The fastest plastic gear in a steering servo turns at 4,230 rpm and passes 7 mN m at stall. Its axis is a fixed 1.2 mm steel pin, held in a boss 2.6 mm across that rises 1.75 mm from a flat deck, the datum z = 0; the gear runs on top of that boss.

The brass motor pinion, 6.2 mm away (10 teeth, module 0.2, 20 degrees, tips 2.6 mm), spans z = -0.1 to 1.15 and needs a 5.2:1 reduction. On the same side, 6.6 mm away, this gear drives a 43-tooth wheel (module 0.25, 20 degrees, tips 10.9 mm) at 4.3:1 from z = 2.5 to 3.75. Another gear on the same pin rests on this one at z = 3.9.

Grease, damp air and heat up to 60 °C surround it. The servo is built 200,000 times a year, with one such gear each.

The motor pinion is low and the pin's boss is in the way, so the gear is hollow. A crown with a 3.0 mm bore drops over the 2.6 mm boss, the 52-tooth wheel hangs round it near the deck, and the 10-tooth pinion stands on its roof. A 2.0 mm nose rises just above the pinion's teeth, so the next gear rests on a small ring instead of the tooth ends.

Root stress at stall is estimated at 29 MPa. Damp plain nylon bears about 45 at room temperature but only some 30 to 35 at 60 °C. That leaves 3 to 21%, too little for an estimate to vouch for, so stall is to be tested at that heat; if teeth yield, the gear must change to acetal, which bears some 40 there, in a cavity cut for its greater shrinkage. As drawn, the gear is injection moulded in unfilled PA6, since glass fibres would wear the brass pinion. The price is swelling in damp air, which the mesh meets with 0.08 mm of backlash and 0.12 mm at the tips.

The wheel is only 0.9 mm thick. Its three gates stand in 0.5 mm wells that keep their stubs off the deck, and a 0.3 mm pad over each well restores the thickness to 0.7 mm.

CAD program (build123d, mm):

```python
"""First gear. Here z = 0 is the wheel's underside, 0.15 mm above the deck; the Z_ levels are heights in the servo, where the deck lies at 17.9."""

import math
from collections import namedtuple
from build123d import *

LEAD_IN = 0.2
Stage = namedtuple("Stage", "module angle pinion wheel centres shift pinion_d wheel_d backlash clearance")
STAGE_1 = Stage(0.2, 20, 10, 52, 6.2, 0.55, 2.6, 10.6, 0.08, 0.12)
STAGE_2 = Stage(0.25, 20, 10, 43, 6.6, 0.6, 3.25, 10.9, 0.07, 0.1)
PINION_ROOT_ROUND = 0.35  # in modules
WHEEL_ROOT_ROUND = 0.22  # in millimetres: it rises to just under the flank that the pinion's tip works on


def involute(angle):
    return math.tan(angle) - angle


def wheel_shift(stage):
    alpha, teeth = math.radians(stage.angle), stage.pinion + stage.wheel
    working = math.acos(stage.module * teeth / 2 * math.cos(alpha) / stage.centres)
    return teeth * (involute(working) - involute(alpha)) / (2 * math.tan(alpha)) - stage.backlash / (2 * stage.module * math.sin(alpha)) - stage.shift


RUN_PLAY = 0.03  # the gear on its pin, on the diameter
Z_DECK, DECK_T = 17.9, 0.9
SEAT_D = 2.6
GEAR_GAP, FACE_GAP, END_FLOAT = 0.2, 0.15, 0.15
LONG_PIN_D = 1.2
LONG_SOCKET = 2.2
SHORT_SOCKET = 1.2
SOCKET_FLOOR = 0.45
FACE_1 = 0.9
FACE_2 = 1.25
WEB_1, WEB_2, NOSE_D = 0.6, 0.8, 2.0
Wells = namedtuple("Wells", "circle diameter depth gate_d")  # of the pin gates
WELLS_1 = Wells(7.4, 1.3, 0.5, 0.5)  # they hide the gates' stubs from the deck
GATES, WELL_TAPER, STUB_H, GATE_PAD_D, GATE_PAD_H = 3, 0.1, 0.4, 2.0, 0.3
PINION_L = 1.25
PINION_PROUD = 0.1
Z_UNDER_DECK = Z_DECK - DECK_T
Z_GEAR_1 = Z_DECK + FACE_GAP
Z_PINION = Z_GEAR_1 + FACE_1 + PINION_PROUD - PINION_L
Z_HOOD_CEILING = Z_PINION + PINION_L + END_FLOAT
Z_LONG_PIN, Z_SHORT_PIN = Z_UNDER_DECK + SOCKET_FLOOR, Z_HOOD_CEILING + SOCKET_FLOOR
Z_SEAT, Z_HOOD = Z_LONG_PIN + LONG_SOCKET, Z_SHORT_PIN + SHORT_SOCKET
Z_GEAR_2 = Z_HOOD + WEB_2 - FACE_2
Z_GEAR_3 = Z_GEAR_2 + FACE_2 + FACE_GAP
UP = (Align.CENTER, Align.CENTER, Align.MIN)
DOWN = (Align.CENTER, Align.CENTER, Align.MAX)


def underside(x, y, z):
    """A place on a face that looks down."""
    return Location((x, y, z), (180, 0, 0))


def polar(radius, degrees):
    return (radius * math.cos(math.radians(degrees)), radius * math.sin(math.radians(degrees)))


def edges_at(part, z):
    return part.edges().filter_by(lambda e: abs(e.bounding_box().min.Z - z) < 1e-3 and abs(e.bounding_box().max.Z - z) < 1e-3)


def involute_gear(stage, teeth, shift, tip_d, mate_d, root_round, first_tooth):
    """Outline of a spur gear with rounded roots that clear its mate's tips; one tooth points along first_tooth."""
    module, alpha = stage.module, math.radians(stage.angle)
    base_r, tip_r = module * teeth / 2 * math.cos(alpha), tip_d / 2
    root_r = stage.centres - mate_d / 2 - stage.clearance
    foot_r = max(base_r, root_r + root_round)
    at_base = (math.pi / 2 + 2 * shift * math.tan(alpha)) / teeth + involute(alpha)
    half = lambda r: math.degrees(at_base - involute(math.acos(min(base_r / r, 1))))
    radii = [foot_r + (tip_r - foot_r) * (k / 4) ** 1.5 for k in range(5)]
    pitch, slope = 360 / teeth, math.degrees(math.acos(min(base_r / foot_r, 1)))
    with BuildSketch() as outline:
        with BuildLine():
            for k in range(teeth):
                a = first_tooth + k * pitch
                down, up = a + half(foot_r), a + pitch - half(foot_r)
                Spline(*[polar(r, a - half(r)) for r in radii])
                ThreePointArc(polar(tip_r, a - half(tip_r)), polar(tip_r, a), polar(tip_r, a + half(tip_r)))
                Spline(*[polar(r, a + half(r)) for r in reversed(radii)])
                Spline(polar(foot_r, down), polar(root_r, a + pitch / 2), polar(foot_r, up), tangents=(polar(-1, down - slope), polar(1, up + slope)))
        make_face()
    return outline.sketch


def pinion_outline(stage, toward):
    """Outline of the stage's pinion, with a tooth toward its wheel."""
    return involute_gear(stage, stage.pinion, stage.shift, stage.pinion_d, stage.wheel_d, PINION_ROOT_ROUND * stage.module, toward)


def pinion(stage, toward, length):
    """The stage's pinion, standing on z = 0; the teeth's upper ends lead the wheel in."""
    module = stage.module
    with BuildPart() as teeth:
        extrude(pinion_outline(stage, toward), amount=length)
        with BuildSketch(Plane.XZ):
            with Locations(((stage.pinion_d + module) / 2, length)):
                Polygon((0, 0), (-module, 0), (0, -module), align=None)
        revolve(axis=Axis.Z, mode=Mode.SUBTRACT)
    return teeth.part


def wheel(stage, toward):
    """Outline of the stage's wheel, with a gap toward its pinion."""
    return involute_gear(stage, stage.wheel, wheel_shift(stage), stage.wheel_d, stage.pinion_d, WHEEL_ROOT_ROUND, toward + 180 / stage.wheel)


def gate_wells(wells):
    """The wells in a compound gear's underside in which its pin gates stand; a deep well holds the stub that its gate leaves."""
    with BuildPart() as hollows:
        with PolarLocations(wells.circle / 2, GATES):
            Cone(wells.diameter / 2, wells.diameter / 2 - WELL_TAPER, wells.depth, align=UP)
            if wells.depth > STUB_H:
                with Locations((0, 0, wells.depth)):
                    Cylinder(wells.gate_d / 2, STUB_H, align=DOWN, mode=Mode.SUBTRACT)
    return hollows.part


crown_bore, crown, height = SEAT_D + 2 * GEAR_GAP, Z_SEAT - Z_GEAR_1, Z_GEAR_3 - Z_GEAR_1
with BuildPart() as gear:
    extrude(wheel(STAGE_1, 0), amount=FACE_1)
    Cylinder(crown_bore / 2 + WEB_2, crown + WEB_1, align=UP)
    fillet(edges_at(gear, crown + WEB_1), WEB_1 / 2)
    with Locations((0, 0, crown + WEB_1)):
        add(pinion(STAGE_2, 0, height - FACE_GAP / 2 - crown - WEB_1))
    Cylinder(NOSE_D / 2, height, align=UP)
    with Locations(underside(0, 0, 0)):
        CounterSinkHole(crown_bore / 2, crown_bore / 2 + LEAD_IN, crown, 90)
    with Locations(underside(0, 0, crown)):
        CounterSinkHole((LONG_PIN_D + RUN_PLAY) / 2, LONG_PIN_D / 2 + LEAD_IN, height - crown, 90)
    with Locations((0, 0, FACE_1)):  # pads keep the web's thickness over the wells
        with PolarLocations(WELLS_1.circle / 2, GATES):
            Cone(GATE_PAD_D / 2, GATE_PAD_D / 2 - GATE_PAD_H, GATE_PAD_H, align=UP)
    add(gate_wells(WELLS_1), mode=Mode.SUBTRACT)

result = gear.part
```
